- Centres the rear bearing of a 60,000 rpm spindle in its motor housing and lets the bearing slide as the shaft warms.
- Datum: a shoulder in the housing, 25 mm inside. Behind it the bore is 26 mm for 6 mm.
- A cover's skirt, 24 mm inside and 25.8 mm outside, presses from behind at 6 mm.
- Bearing: 13 mm outside, from 1.5 to 5.5 mm. The shaft ahead of it is 6.4 mm across.
- Behind the bearing come a 12.6 mm washer and a spring, which pushes forward with 24 N. The spring rests in a dust cap, 17 mm outside, with an M15x0.5 inside thread from 6 to 10.7 mm.
- Three sleeved motor leads pass through at 10 mm radius, 120 degrees apart. So does 28 L/min of dry air.
- 3,000 a year.

Two diameters must share one axis: the 25.98 mm rim in the housing and the 13.01 mm bearing bore. Both are ground in one holding after hardening. Stainless 420 takes that hardness, which the bore needs because the bearing's outer ring slides in it. The floor is 1 mm thick, which leaves 0.5 mm for the ring to move forward.

The 6 mm flange fills the housing's recess, so the cover clamps it against the shoulder; adhesive fills the slip fit. A threaded boss, 10.5 mm from the datum at its end, carries the dust cap and guides washer and spring. At the thread relief, 24 N over 29 mm² is under 1 MPa.

Six 3 mm ports fit between the dust cap and the cover's skirt. Three take the leads, sealed in with silicone, and three leave 21 mm² for air. Their mouths are countersunk to 3.6 mm, so no sharp edge cuts a sleeve.

The part in CadQuery (millimetres):

```python
"""Rear seat."""

import cadquery as cq

RELIEF_W = 1.5
EDGE = 0.2
REAR_SEAT = 13
SEAT_BORE = 26
SEAT_FLANGE = 6
SEAT_D, SEAT_L, SEAT_FLOOR, SEAT_HOLE = SEAT_BORE - 0.02, 10.5, 1, 8
BOSS_D, BOSS_RELIEF, BOSS_EDGE = 15, 14.35, 0.35
SLIDE_BORE = REAR_SEAT + 0.01  # the outer ring slides as the shaft warms
PORTS, PORT_D, PORT_MOUTH, PORT_R = 6, 3, 3.6, 10  # for the air and the leads

# flange, relief and boss
seat = (
    cq.Workplane("XY")
    .circle(SEAT_D / 2)
    .extrude(SEAT_FLANGE)
    .edges("%CIRCLE")
    .chamfer(EDGE)
    .faces(">Z")
    .workplane()
    .circle(BOSS_RELIEF / 2)
    .extrude(RELIEF_W)
    .faces(">Z")
    .workplane()
    .circle(BOSS_D / 2)
    .extrude(SEAT_L - SEAT_FLANGE - RELIEF_W)
    .faces(">Z")
    .edges()
    .chamfer(BOSS_EDGE)
)

# slide bore from the top, smaller hole through the floor
seat = (
    seat.faces(">Z")
    .workplane()
    .hole(SLIDE_BORE, SEAT_L - SEAT_FLOOR)
    .faces("<Z")
    .workplane()
    .hole(SEAT_HOLE)
)
seat = seat.faces(">Z").edges(cq.selectors.RadiusNthSelector(0)).chamfer(EDGE)
seat = seat.faces("<Z").edges(cq.selectors.RadiusNthSelector(0)).chamfer(EDGE)

# ports, countersunk on both sides of the flange
for mouth in (
    cq.Plane(origin=(0, 0, 0), xDir=(1, 0, 0), normal=(0, 0, -1)),
    cq.Plane(origin=(0, 0, SEAT_FLANGE), xDir=(1, 0, 0), normal=(0, 0, 1)),
):
    seat = (
        seat.copyWorkplane(cq.Workplane(mouth))
        .polarArray(PORT_R, 0, 360, PORTS)
        .cskHole(PORT_D, PORT_MOUTH, 90)
    )

result = seat
```
